We need a tyre for the drive wheels of a 300 g toy robot, 400,000 a year. Its rolling diameter is fixed at 54 mm by the height of the axle. Measured outward from the tyre's inner face, the wheel's rim runs from 0 to 8 mm and tapers from 48.6 to 48.4 mm in diameter. It has a flange of 51.6 mm diameter at 0, and six evenly spaced keys, 2 mm wide and 0.6 high, from 0 to 6. A cap of 52.2 mm diameter lies against the tyre's outer face at 8. Each tyre carries 1.1 N and must grip smooth floors; when a child twists it, up to 0.12 N m passes between rim and tyre. It is fitted by hand, without glue.

Grip on smooth floors calls for a soft material, and fitting without glue for one that stretches. TPE does both and is injection moulded, which suits 400,000 a year.

The bore is 48.3 mm, so the tyre sits on the rim with a slight stretch. That alone would creep under load, so six keyways, 2.2 mm wide, take the torque. At 0.12 N m each key bears 120/(6 × 24.6) = 0.8 N. The keyways stop 1.9 mm short of the outer face, which stays whole under the cap's edge. Flange and cap keep the tyre from walking off sideways.

The tread has 72 cross ribs, 0.6 mm deep. The tyre is 2.85 mm thick over the ribs, and at least 1.2 mm remains over a keyway. A bevel 0.8 mm deep and 2 mm wide breaks the tread's inner edge.

The model, in CadQuery:

```python
"""Tyre."""

import math
import cadquery as cq

AXLE_Z = 27
TYRE_W = 8
TYRE_RIBS = 72
TREAD = 0.6
RIM_D = 48.6
TYRE_SHOULDER = (0.8, 2)  # depth and width of the bevel on its inner side
RIM_KEYS = 6
LENS_ANGLE = 48


def polar(radius, angle):
    return radius * math.cos(math.radians(angle)), radius * math.sin(math.radians(angle))


step, (deep, wide) = 360 / TYRE_RIBS, TYRE_SHOULDER
outline = [polar(r, step * (k + f) - 90 - LENS_ANGLE) for k in range(TYRE_RIBS)
           for f, r in ((-0.25, AXLE_Z), (0.25, AXLE_Z), (0.42, AXLE_Z - TREAD), (0.58, AXLE_Z - TREAD))]

shoulder = (
    cq.Workplane("XZ")
    .polyline([(AXLE_Z - deep, 0), (AXLE_Z + deep, 0), (AXLE_Z + deep, 2 * wide)])
    .close()
    .revolve(360, (0, 0), (0, 1))
)
keys = (
    cq.Workplane("XY")
    .polarArray(RIM_D / 2 - 0.15, 0, 360, RIM_KEYS)
    .rect(1.7, 2.2)
    .extrude(TYRE_W - 1.9)
)
tyre = (
    cq.Workplane("XY")
    .circle(RIM_D / 2 - 0.15)
    .polyline(outline)
    .close()
    .extrude(TYRE_W)
    .cut(shoulder)
    .cut(keys)
)

result = tyre
```
